Two equal servo motors in a robot each drive a 12 mm wide HTD 5M belt. One must turn a 40-tooth pulley at 3/4 of motor speed, the other a 36-tooth pulley at 5/6; each of those guides the belt's edge on one side only. From the motor's face, the 19 mm shaft has a shoulder at 3 mm and ends at 35 mm; its key is 6 mm wide and stands 2.5 mm proud. A 2.5 mm high spigot surrounds the shaft. A 14.5 mm sleeve shares the shaft, below the pulley on one motor and above it on the other, and an end screw clamps both. Peak torque is 7.2 N m, at up to 5330 rpm, with frequent reversals. 600 a year.

Both ratios ask for 30 teeth, so one pulley serves both motors. It is turned from 6061-T6, light for quick reversals, and the tooth grooves are then cut. Peak belt pull is 7.2 / 0.0239 = 300 N.

The toothed part is 13.5 mm long, 1.5 mm more than the belt. One flange, 2 mm thick and flared, guides one edge; the other pulley guides the opposite one. With one side open, the belt slips on easily.

The whole length is 18 mm: 3 + 14.5 + 18 = 35.5 mm, so the stack stands 0.5 mm past the shaft's end. The end screw therefore clamps pulley and sleeve against the shoulder. Friction takes the reversals and the key doesn't knock.

A hub 2.5 mm long and 29 mm across lifts the flange to 5.5 mm from the motor's face, 3 mm clear of the spigot when the pulley sits on the shoulder. The keyway has 0.2 mm of room over the key.

CAD program (build123d, mm):

```python
"""Pulley 5M 30 bore 19."""

from math import cos, pi, radians, sin, sqrt, tan
from types import SimpleNamespace as Sizes
from typing import NamedTuple
from build123d import *

def polar(r, angle, u=0, v=0):
    return u + r * cos(radians(angle)), v + r * sin(radians(angle))


def circle_of(d, count, start=0, centre=(0, 0)):
    return [polar(d / 2, start + 360 * k / count, *centre) for k in range(count)]


def both(spots):
    return [(way * u, v) for u, v in spots for way in (1, -1)]


J2_AT = (50, 400)  # forward of J1, and above the floor
UPPER_ARM = 340
ELBOW_OFFSET = 40
FOREARM = 348
LEAN, RISE = 16, 8
J3_AT = polar(UPPER_ARM, 90 + LEAN)
PITCH = {3: 0.5, 4: 0.7, 5: 0.8, 6: 1, 8: 1.25, 10: 1.5}
KEY = {8: (3, 1.2), 14: (5, 2), 16: (5, 2), 19: (6, 2.5), 25: (4, 1.5), 45: (6, 2)}  # shaft: the key's width, and how far it stands proud. DIN 6885, but smaller on the two hollow shafts
SHAFT_END = {8: (3, 10, 12, 2.2), 14: (5, 12, 20, 3.5), 16: (5, 12, 20, 3.5), 19: (6, 16, 25, 4)}
DRAW = 0.5  # a clamped hub or ring stands so far past the end of its seat
MOTOR_750 = Sizes(watts=750, rpm=6000, frame=80, corner=7, pilot=70, circle=90, m=6, flange=10, stator=68, brake=32, encoder=21, shaft=19, out=35, plate=6, spacer=14.5, grams=(1500, 560, 520, 120))
MOTOR_100 = Sizes(watts=100, rpm=7000, frame=40, corner=5, pilot=30, circle=46, m=4, flange=6, stator=48, brake=27, encoder=18, shaft=8, out=25, plate=4, spacer=0, grams=(270, 80, 140, 50))
MOTOR_SHOULDER = 3
HTD5 = Sizes(pitch=5, cord=0.57, root=1.6, depth=2.2, flank=6, tip=0.48, width=12, back=1.7, toothed=13.5, flange=2, rim=3, flare=0.6, set_screw=4)
HTD3 = Sizes(pitch=3, cord=0.38, root=0.9, depth=1.3, flank=15, tip=0.3, width=6, back=1.2, toothed=7.5, flange=1.8, rim=2, flare=0.4, set_screw=3)


def belt_stage(belt, driver, driven, length, level):
    """Teeth of the two pulleys, the belt's length, and where the teeth begin along their axes."""
    free, step = length - belt.pitch * (driver + driven) / 2, belt.pitch * (driven - driver) / pi
    return Sizes(belt=belt, driver=driver, driven=driven, length=length, level=level, centres=(free + sqrt(free**2 - 2 * step**2)) / 4)


BEARINGS = {"6814": (70, 90, 10, 135), "6810": (50, 65, 7, 52), "6806": (30, 42, 7, 24), "6905": (25, 42, 9, 42), "6804": (20, 32, 7, 18),
            "6900": (10, 22, 6, 10), "6801": (12, 21, 5, 6), "MR126": (6, 12, 4, 2), "4005": (40, 51, 5, 24)}  # bore, outside, width, grams. The last has crossed rollers
J1 = Sizes(size=32, ratio=80, seat=158, body=114, neck=17, flange=140, height=42, bore=36, shaft=45, stub=20, grams=(1900, 1500, 700),
           fixed=(100, 16, 6), turning=(130, 12, 5), dowels=((6, 14), (4, 10)), deck=10, cord=1.5, seal=(155, 10), tube=Sizes(d=34, bore=30, length=68, flange=54, circle=46),
           motor=MOTOR_750, stage=belt_stage(HTD5, 30, 40, 375, 138.5), plate_level=137, plate_m=6)
SHAFT_COLLAR = 1.5
BUSH_12 = Sizes(bore=8, d=12, length=10, head=15, head_high=3, reach=3, tight=0.04)
J5 = Sizes(size=20, ratio=80, hub=37, gap=38.5, seat=44.5, flange=70, thick=8, pilot=56, body=56, face=29, inner=25, cast=22, shaft=8, grams=(80, 40, 70),
           spline=6, length=14, boss=(16, 32, 7), cup_room=53, output_bearing="4005", rim=73, rim_high=2.8,
           fixed=(62, 12, 3, 16), turning=(24, 9, 4, 20), bush=BUSH_12, dowel=(4, 10), seal=(64, 5), cord=1, bearing="6806", tight=0.02, slip=0.01, throat=38,
           cover=3.3, input_bearing="6801", pilot_bearing="MR126", support=Sizes(flange=67, thick=5.5, pilot=44, bore=23, screws=(55, 6, 3, 10)),
           pin=5, pin_length=16, bite=4, pin_at=90, buffer=12, zero_at=270, motor=MOTOR_100, stage=belt_stage(HTD3, 31, 40, 375, 56.5), plate_level=38.5, plate_m=4)
INPUT_LIP = 1.5
COLLAR = 1.2
J5.dowel_at, *J5.output_screws = circle_of(*J5.turning[:2])
CHEEK_TILT = 3
J1.motor_at = (-J1.stage.centres, 0)
J5.motor_at = (FOREARM - J5.stage.centres, 0)
J1.plate_screws, J1.slots = both([(26, 52), (26, -52)]), 0
J5.plate_screws, J5.slots = [(-37, -11), (-37, 11), (31, -11), (31, 11)], 0
BASE_HEIGHT = 194
BASE_CLAMP = (66, 0)
BASE_CLAMP_LEVEL = 108
SHOULDER_CLAMP = (26, 322)
CHEEK_CLAMP = (8, -92)
ELBOW_TIE = (33, ELBOW_OFFSET)
ELBOW_TIE_LEVEL = 4
FOREARM_SEAM = 48
FOREARM_TIES = [("Tie for 4 leads", 144, -8), ("Tie for 2 leads", 298, FOREARM_SEAM)]  # x and level
CELL = 14.5
CLAMP = (31, CELL + 2)
CLAMP_WIDTH = 12
CLAMP_LEVEL = 78
LOOM_CLAMPS = {"base": "Tall saddle clamp", "shoulder": "Tall saddle clamp", "upper arm": "Upper arm saddle clamp"}
SADDLES = {"Saddle clamp": CLAMP[1], "Tall saddle clamp": 21, "Upper arm saddle clamp": 18.5}
TIES = {"Tie for 2 leads": Sizes(wide=11.5, high=5.5, band=2.5, eye=12, m=3), "Tie for 4 leads": Sizes(wide=14, high=14, band=2.5, eye=12, m=3),
        "Elbow tie": Sizes(wide=18, high=21, band=4.8, eye=16, m=4)}  # the loop as drawn tight, and from its middle to its screw
ON_UPPER_ARM = Pos(J2_AT[0], 0, J2_AT[1])
CHEEK = Pos(J3_AT[0], 0, J3_AT[1]) * Rot(0, -CHEEK_TILT, 0)
ON_ELBOW = ON_UPPER_ARM * Pos(J3_AT[0], 0, J3_AT[1]) * Rot(0, -RISE, 0)
ON_FOREARM = ON_ELBOW * Pos(0, 0, ELBOW_OFFSET)
ON_WRIST = ON_FOREARM * Pos(FOREARM, 0, 0)
NEAR, FAR, UP, DOWN, FRONT, BACK = "-Y", "+Y", "+Z", "-Z", "+X", "-X"
WAYS = {NEAR: (0, -1, 0), FAR: (0, 1, 0), UP: (0, 0, 1), DOWN: (0, 0, -1), FRONT: (1, 0, 0), BACK: (-1, 0, 0)}


def point(side, spot, level):
    u, v = spot
    return Vector(*{"X": (0, u, v), "Y": (u, 0, v), "Z": (u, v, 0)}[side[1]]) + Vector(WAYS[side]) * level


def plane(side, spot=(0, 0), level=0):
    return Plane(point(side, spot, level), x_dir=(0, 1, 0) if side[1] == "X" else (1, 0, 0), z_dir=WAYS[side])


def at(side, spots, level):
    return [plane(side, spot, level).location for spot in spots]


def eased(outline):
    """An outline of points (radius, z) or (radius, z, chamfer), with its chamfers drawn."""
    points = []
    for before, (r, z, *size), after in zip(outline[-1:] + outline[:-1], outline, outline[1:] + outline[:1]):
        steps = [(Vector(other[:2]) - Vector(r, z)).normalized() * size[0] for other in (before, after)] if size else [Vector()]
        points += [(r + step.X, z + step.Y) for step in steps]
    return points


def turned(outline):
    """A solid of revolution about z."""
    with BuildPart() as part:
        with BuildSketch(Plane.XZ):
            Polygon(*eased(outline), align=None)
        revolve(axis=Axis.Z)
    return part.part


def slab(side, first, second, low, high, corner=0):
    """A block between two corners and two levels."""
    middle, size = [(a + b) / 2 for a, b in zip(first, second)], [abs(a - b) for a, b in zip(first, second)]
    with BuildPart() as part:
        with BuildSketch(plane(side, middle, low)):
            RectangleRounded(*size, corner) if corner else Rectangle(*size)
        extrude(amount=high - low)
    return part.part


class Holes(NamedTuple):
    """Holes of kind "drill", "tap" or "ream". Under a blind thread or dowel the drill goes on."""

    name: str
    side: str
    spots: list
    d: float
    top: float
    floor: float
    kind: str = "drill"
    blind: bool = False
    pitch: float = None

    @property
    def lead(self):
        return self.pitch or PITCH[self.d]

    @property
    def drill(self):
        return round(self.d - self.lead, 2) if self.kind == "tap" else round(self.d - 0.2 * (self.kind == "ream"), 1)

    @property
    def drilled_to(self):
        return self.floor - self.blind * (2 * self.lead if self.kind == "tap" else 1)

    def solids(self):
        r, core = self.d / 2, self.drill / 2
        end = [(0, self.drilled_to - core * tan(radians(20))), (core, self.drilled_to), (core, self.floor)] if self.blind else [(0, self.floor)]
        tool = turned([*end, (r, self.floor), (r, self.top), (0, self.top)])
        return [place * tool for place in at(self.side, self.spots, 0)]


class Grooves(NamedTuple):
    """The tooth grooves of a pulley: a round root, opening flanks and rounded tips."""

    name: str
    side: str
    belt: Sizes
    teeth: int
    top: float
    floor: float

    def flank(self, inside=0):
        """One side of the groove that lies along +x, or a line so far inside it: the bottom, the root's end, the tip's start and its end."""
        belt, r = self.belt, pulley_radius(self.belt, self.teeth)
        along, across = Vector(polar(1, belt.flank)), Vector(polar(1, belt.flank + 90))
        centre = Vector(r - belt.depth + belt.root, 0)
        beside = centre + across * (belt.root + belt.tip)
        run = sqrt(beside.dot(along) ** 2 + (r - belt.tip + 0.02) ** 2 - beside.length**2) - beside.dot(along)
        tip, start = beside + along * run, centre + across * (belt.root - inside)
        return centre - Vector(belt.root - inside, 0), start, start + along * run, tip + tip.normalized() * (belt.tip + inside)

    def solids(self):
        bottom, root_end, tip_start, tip_end = self.flank()
        with BuildPart() as groove:
            with BuildSketch(Plane.XY.offset(self.floor)):
                with BuildLine():
                    RadiusArc(bottom, root_end, self.belt.root)
                    Line(root_end, tip_start)
                    RadiusArc(tip_start, tip_end, -self.belt.tip)
                    Polyline(tip_end, tip_end + Vector(1, 0), (tip_end.X + 1, 0))
                    mirror(about=Plane.XZ)
                make_face()
            extrude(amount=self.top - self.floor, dir=(0, 0, 1))
        return [place * groove.part for place in PolarLocations(0, self.teeth)]


def machined(blank, features):
    with BuildPart() as part:
        add(blank)
        for feature in features:
            add(feature.solids(), mode=Mode.SUBTRACT)
    return part.part


def on_cheek(spots):
    return [((CHEEK * Pos(u, 0, v)).position.X, (CHEEK * Pos(u, 0, v)).position.Z) for u, v in spots]


J4_AT = (0, ELBOW_OFFSET)


def input_bearing_top(joint):
    return joint.stage.level - (INPUT_LIP if joint is J5 else INPUT_LIP + 0.5)


def pulley_radius(belt, teeth):
    return round(teeth * belt.pitch / (2 * pi) - belt.cord, 2)


def pulley_sizes(joint, driver):
    """Each pulley stops on a shoulder. A motor's reaches it by a hub; on a fork's input a nose reaches the bearing, and the end washer lies in a recess; on a hollow shaft two set screws, at a level, take the place of the end screw."""
    stage, motor, belt = joint.stage, joint.motor, joint.stage.belt
    teeth, bore = (stage.driver, motor.shaft) if driver else (stage.driven, joint.shaft)
    pulley = Sizes(name=f"Pulley {belt.pitch}M {teeth} bore {bore}", belt=belt, teeth=teeth, bore=bore, top=belt.flange + belt.toothed, hub=0, recess=0, nose=0, set_screws=None)
    if driver:
        pulley.hub = round(motor.out + DRAW - MOTOR_SHOULDER - motor.spacer - pulley.top, 1)
    elif bore in SHAFT_END:
        pulley.recess, pulley.nose, pulley.nose_radius = SHAFT_END[bore][3], stage.level - input_bearing_top(joint), BEARINGS[joint.input_bearing][0] / 2 + COLLAR
    else:
        pulley.hub = round(joint.seat - SHAFT_COLLAR - stage.level - pulley.top, 1)
        pulley.set_screws = -pulley.hub / 2 if pulley.hub > 2 * belt.set_screw else belt.flange + belt.toothed / 2
    return pulley


def pulley_outline(pulley):
    """One flange to a pulley: the two pulleys of a belt have theirs on opposite sides. z = 0 is the flange's back."""
    belt, bore, r = pulley.belt, pulley.bore / 2, pulley_radius(pulley.belt, pulley.teeth)
    if pulley.hub:
        back = [(bore, -pulley.hub, 0.3), (bore + 5, -pulley.hub, 0.3), (bore + 5, 0)]
    else:
        room = SHAFT_END[pulley.bore][2] / 2 + 0.5
        back = [(bore, pulley.recess, 0.3), (room, pulley.recess), (room, 0, 0.3)]
    nose = [(pulley.nose_radius, pulley.top), (pulley.nose_radius, pulley.top + pulley.nose, 0.2)] if pulley.nose else []
    return [*back, (r + belt.rim, 0, 0.2), (r + belt.rim, belt.flange - belt.flare), (r, belt.flange), (r, pulley.top, 0.3), *nose, (bore, pulley.top + pulley.nose, 0.3)]


def pulley_grooves(pulley):
    return Grooves("tooth grooves", UP, pulley.belt, pulley.teeth, pulley.top + 0.2, pulley.belt.flange)


def set_screw_holes(pulley):
    """One over the key, and one square to it."""
    if pulley.set_screws is None:
        return []
    outside = pulley_radius(pulley.belt, pulley.teeth) if pulley.set_screws > 0 else pulley.bore / 2 + 5
    return [Holes("set screw", side, [(0, pulley.set_screws)], pulley.belt.set_screw, outside + 0.2, pulley.bore / 2 - 0.3, "tap") for side in (FRONT, FAR)]


def keyway(d, low, high):
    width, proud = KEY[d]
    return slab(UP, (0, -width / 2), (d / 2 + proud + 0.2, width / 2), low, high)


HOME = Pos()


def heading(frame, way):
    return [round(c, 5) for c in (frame * Pos(way)).position - frame.position]


FRAMES = {"base": HOME, "shoulder": HOME, "upper arm": ON_UPPER_ARM, "elbow": ON_ELBOW, "forearm": ON_FOREARM, "wrist": ON_WRIST}
IN_TALL_CLAMP = {"J2 power": (-12, 3), "J2 encoder": (-13, -4), "J3 power": (12.5, 3.5), "J3 encoder": (13, -2.6), "J4 power": (-1, 3.7), "J4 encoder": (4.3, 4), "J5 power": (-5.9, 1.4),
                 "J5 encoder": (-2.5, -2.7), "J6 power": (-7.8, -3.8), "J6 encoder": (2.3, -0.7), "user": (7.8, 0.1), "air 1": (8.9, -4.5), "air 2": (4.8, -4.5),
                 "base earth": (0.8, -5), "shoulder earth": (8.2, 5), "upper arm earth": (0.8, -5)}
IN_CHEEK_CLAMP = {"J3 power": (10.7, 2.2), "J3 encoder": (13, -2.8), "J4 power": (0.1, 1.7), "J4 encoder": (5.2, 2.8), "J5 power": (-12.8, 2.5), "J5 encoder": (-7.5, 2.8), "J6 power": (-10, -2.3),
                  "J6 encoder": (-4.8, -1.5), "user": (3.9, -2.3), "air 1": (8.5, -3.2), "air 2": (-0.7, -3.2), "upper arm earth": (-3.6, 3.8), "elbow earth": (-14, -3.8)}
IN_J4_TUBE = {"J5 power": (-2.5, 3.5), "J5 encoder": (-4, -1.5), "J6 power": (0.5, -4), "J6 encoder": (4, 0), "forearm earth": (2, 4)}
IN_ANCHOR = {"base": IN_TALL_CLAMP, "shoulder": IN_TALL_CLAMP, "upper arm": IN_CHEEK_CLAMP, "elbow": {}, "forearm": IN_J4_TUBE}  # where the loom is packed otherwise than on its way
X, Y, Z = Vector(1, 0, 0), Vector(0, 1, 0), Vector(0, 0, 1)
CLAMP_MIDDLE = {link: SADDLES[saddle] / 2 for link, saddle in LOOM_CLAMPS.items()}
CHEEK_CLAMP_AT = on_cheek([CHEEK_CLAMP])[0]


def on(body, *rows):
    """Stations on a body: place, heading, and for a bundle the direction in which it is wide."""
    return [(body, *row) for row in rows]


def held(body, place, way, across, length=CLAMP_WIDTH):
    """The straight run through a clamp or tie."""
    return [(body, Vector(place) + way * end * length / 2, way, across) for end in (-1, 1)]


def tied(body, name, foot, up, way, across):
    return held(body, Vector(foot) + up * (1 + TIES[name].high / 2), way, across, TIES[name].band)


ROOT_TIE, CHEEK_TIE = (tied("forearm", name, (x, level, 0), Y, X, across) for (name, x, level), across in zip(FOREARM_TIES, (-Y, Z)))
ANCHORS = {
    "base": held("base", (*BASE_CLAMP, BASE_CLAMP_LEVEL - CLAMP_MIDDLE["base"]), -X, -Y),
    "shoulder": held("shoulder", (SHOULDER_CLAMP[0], CLAMP_LEVEL + CLAMP_MIDDLE["shoulder"], SHOULDER_CLAMP[1]), Z, -X),
    "upper arm": held("upper arm", (CHEEK_CLAMP_AT[0], CLAMP_LEVEL + CLAMP_MIDDLE["upper arm"], CHEEK_CLAMP_AT[1]), Z, -X),
    "elbow": tied("elbow", "Elbow tie", (-ELBOW_TIE_LEVEL, ELBOW_TIE[0] - TIES["Elbow tie"].eye, ELBOW_TIE[1]), -X, Z, -X),
    "forearm": ROOT_TIE,
}
WAY_TO = {
    "base": on("base", ((-34, 57, 67), (9, -1, -4), (-3, 0, -8)), ((13, 25, 39), (6, -8, -3), (-8, -4, -5)), ((61, -2, 32), (10, -2, 1), (-1, -5, 0)), ((93, -2, 82), (-4, 1, 9), (-1, -10, 1))),
    "shoulder": [*on("base", ((23, -3, 96), (-8, 1, 2), (-2, -10, 1)), ((0, 0, J1.seat + J1.height - J1.tube.length), Z, -Y)),
                 *on("shoulder", ((0, 0, BASE_HEIGHT + 2), Z, -Y), ((-21, 4, 224), (-8, 2, 5), (-1, -5, 0)), ((-46, 31, 247), (-3, 6, 7), (-8, -5, 1)), ((-40, 63, 269), (2, 5, 0), (-3, 1, 9)))],
    "upper arm": [*on("shoulder", ((37, 102, 380), (6, -3, 8), (-4, 0, 3)), ((J2_AT[0], 72, J2_AT[1]), -Y, -X)),
                  *on("upper arm", ((0, 42, 0), -Y, (-10, 0, -3)), ((-10, 14, 28), (-4, 0, 9), (-9, 0, -4)), ((-66, 42, 104), (-5, 6, 7), (-8, -1, -5)), ((-86, 84, 180), (0, 1, 5), -X))],
    "elbow": [*on("upper arm", ((-86, 97, 309), (-5, -3, 9), (-9, 1, -5)), ((J3_AT[0], 72, J3_AT[1]), -Y, -X)), *on("elbow", ((-4, 47, -1), (-4, -10, -1), (-10, 2, 1)))],
    "forearm": on("elbow", ((0, 9, 76), (6, -6, 5), (-7, -1, 7)), ((26, -10, 58), (1, 1, -6), (6, -8, 1)), ((48, *J4_AT), X, (0, -11, -2))),
}


def station(body, place, way, across=None, slot=(0, 0), frame=None):
    way, place, frame = Vector(way).normalized(), Vector(place), frame or FRAMES[body]
    if across is not None:
        across = (Vector(across) - way * way.dot(Vector(across))).normalized()
        place += across * slot[0] + way.cross(across) * slot[1]
    return [body, [round(c, 2) for c in (frame * Pos(place)).position], heading(frame, way)]


def laid(rows, slot=(0, 0)):
    return [station(*row, slot=slot) for row in rows]


def anchored(link, name, slot):
    return laid(ANCHORS[link], IN_ANCHOR[link].get(name, slot))


def along(links, name, slot):
    """A lead's way to each of some links' anchors, and through it."""
    return [row for link in links for row in laid(WAY_TO[link], IN_J4_TUBE[name] if link == "forearm" else slot) + anchored(link, name, slot)]


joint = J1
driver = True

pulley = pulley_sizes(joint, driver)
with BuildPart() as part:
    add(machined(turned(pulley_outline(pulley)), [pulley_grooves(pulley), *set_screw_holes(pulley)]))
    add(keyway(pulley.bore, -pulley.hub, pulley.top + pulley.nose), mode=Mode.SUBTRACT)

result = part.part
```
